The moving half of a drone's arm hinge joins a 22 mm tube to a fixed fork. Measure x outward along the arm from the pin, y sideways toward it. The 4 mm upright pin stands at y = 15 in a fork 18 mm wide; a 1.4 mm friction washer lies on one side and disc springs of the same height on the other, and two bushes, 5.5 x 4 mm, run on the pin. The fork's half-round tongue fills the side below y = -2, outward from radius 10.2 at x = 0 and 10.8 at x = 19; its outer cone falls from radius 14.5 at x = 14 to 14.2 at x = 19. A locking sleeve closes on that cone. Locked, it spans x = 10 to 48, threaded M28 x 2 from x = 35, and it backs off by 13 mm. The tube starts at x = 22. Wires come through an 11.6 mm passage. The rotor lifts 44 N at x = 310. The arm folds up to 116°, outdoors. 80,000 a year.

Lug, cone, thread and tube seat must stay in line under 13.6 N m, so I make them one A380 die casting. Slides from both ends core the bore, and turning then finishes the cone, thread and seat.

The lug is 15.2 mm thick, which fills the fork between the friction washer and the disc springs. A thin inner tube lies 0.1 mm inside the tongue, while the pin's side is solid out to the cone and completes it. Its cone is 0.03 mm smaller in radius, so the sleeve grips the tongue first and then beds on both. The heel ends at x = 7, 3 mm short of the sleeve's mouth; the cone alone stops the sleeve.

The arm tube is glued in over 23 mm, with a 0.1 mm gap. The thinnest ring, at the thread relief, is 1.5 mm: 44 N x 287 mm over 625 mm³ gives 20 MPa. The 15.2 mm bore leaves the wires room to bend. Paint protects the outside.

The model, in CadQuery:

```python
"""Hinge end."""

import math
import cadquery as cq

GLUE_GAP, LEAD_IN = 0.1, 0.3
SIDES = (1, -1)
TUBE_D = 22
PIN_Y = 15
BUSH_D = 5.5
KNUCKLE_R = 6
HEEL = 7
FORK_GAP = 18
BRAKE_T = 1.4
LUG_HALF = FORK_GAP / 2 - BRAKE_T
BARREL_R = 14.5
WEDGE_X, TONGUE_X, TONGUE_TIP_R, TONGUE_IN_R, TONGUE_Y = 14, 19, 14.2, 10.2, -2
TONGUE_LEAD = 0.03  # the sleeve meets the tongue first, then beds on the hinge end's half of the cone
SOCKET_X, TUBE_X, HINGE_END_X, HINGE_BORE_R = 20.5, 22, 45, 7.6
SLEEVE_THREAD = 28
SLEEVE_THREAD_X = 24
RELIEF_R = 12.6


def slope(angle):
    return math.tan(math.radians(angle))


def turned(profile):
    """Revolves a profile of (x, radius) about the x axis."""
    return cq.Workplane("XY").polyline(profile).close().revolve(360, (0, 0, 0), (1, 0, 0))


def peg(z, d, depth, side, draft):
    """Round boss about the pin's axis, d across at its root, pointing to one side."""
    tip = d / 2 - depth * slope(draft)
    return cq.Workplane(obj=cq.Solid.makeCone(d / 2, tip, depth, cq.Vector(0, PIN_Y, z), cq.Vector(0, 0, side)))


def hinge_end_casting(socket):
    """Moving half of the hinge: lug, heel, the bed of the tongue, and the other half of its cone. socket: the profile of its outer end."""
    r = SLEEVE_THREAD / 2 - 0.1
    end = turned([
        (0, HINGE_BORE_R + 0.7), (0, BARREL_R - 0.1), (WEDGE_X, BARREL_R - TONGUE_LEAD),
        (TONGUE_X, TONGUE_TIP_R - TONGUE_LEAD), *socket, (SOCKET_X, HINGE_BORE_R),
    ])
    core = turned([
        (0, 0), (0, TONGUE_IN_R - 0.1), (TONGUE_X + 0.2, TONGUE_IN_R + 0.5),
        (TONGUE_X + 0.6, r + 1), (TONGUE_X + 1, r + 1), (TONGUE_X + 1, 0),
    ])
    bed = (
        cq.Workplane("YZ")
        .polyline([(TONGUE_Y + 0.7, 15), (-16, 15), (-16, -15), (TONGUE_Y + 0.7, -15), (TONGUE_Y - 0.8, 0)])
        .close()
        .extrude(TONGUE_X + 1)
        .cut(core)
    )
    heel = (
        cq.Workplane("XY", origin=((0.3 + HEEL) / 2, PIN_Y, 0))
        .placeSketch(cq.Sketch().rect(HEEL - 0.3, 2 * KNUCKLE_R).vertices().fillet(0.8))
        .extrude(LUG_HALF, taper=1.5)
    )
    lug = peg(0, 2 * KNUCKLE_R - 0.3, LUG_HALF, 1, 1.5).union(heel).mirror("XY", union=True)
    end = end.cut(bed).union(lug)
    for side in SIDES:
        end = end.cut(peg(side * LUG_HALF, 2 * KNUCKLE_R + 0.6, 8, side, -3))  # room for the fork
    return end


r, seat = SLEEVE_THREAD / 2, TUBE_D / 2 + GLUE_GAP
end = hinge_end_casting([
    (SOCKET_X, r), (SOCKET_X, RELIEF_R), (SLEEVE_THREAD_X, RELIEF_R), (SLEEVE_THREAD_X, r),
    (HINGE_END_X - 1.4, r), (HINGE_END_X, r - 1.4),
    (HINGE_END_X, seat + 0.4), (HINGE_END_X - 0.4, seat), (TUBE_X, seat), (TUBE_X, HINGE_BORE_R + 0.1),
])
end = end.cut(
    cq.Workplane("XY", origin=(0, PIN_Y, -FORK_GAP / 2)).circle(BUSH_D / 2).extrude(FORK_GAP)
)
for side in SIDES:
    end = end.cut(peg(side * LUG_HALF, BUSH_D + 2 * LEAD_IN, LEAD_IN, -side, 45))

result = end
```
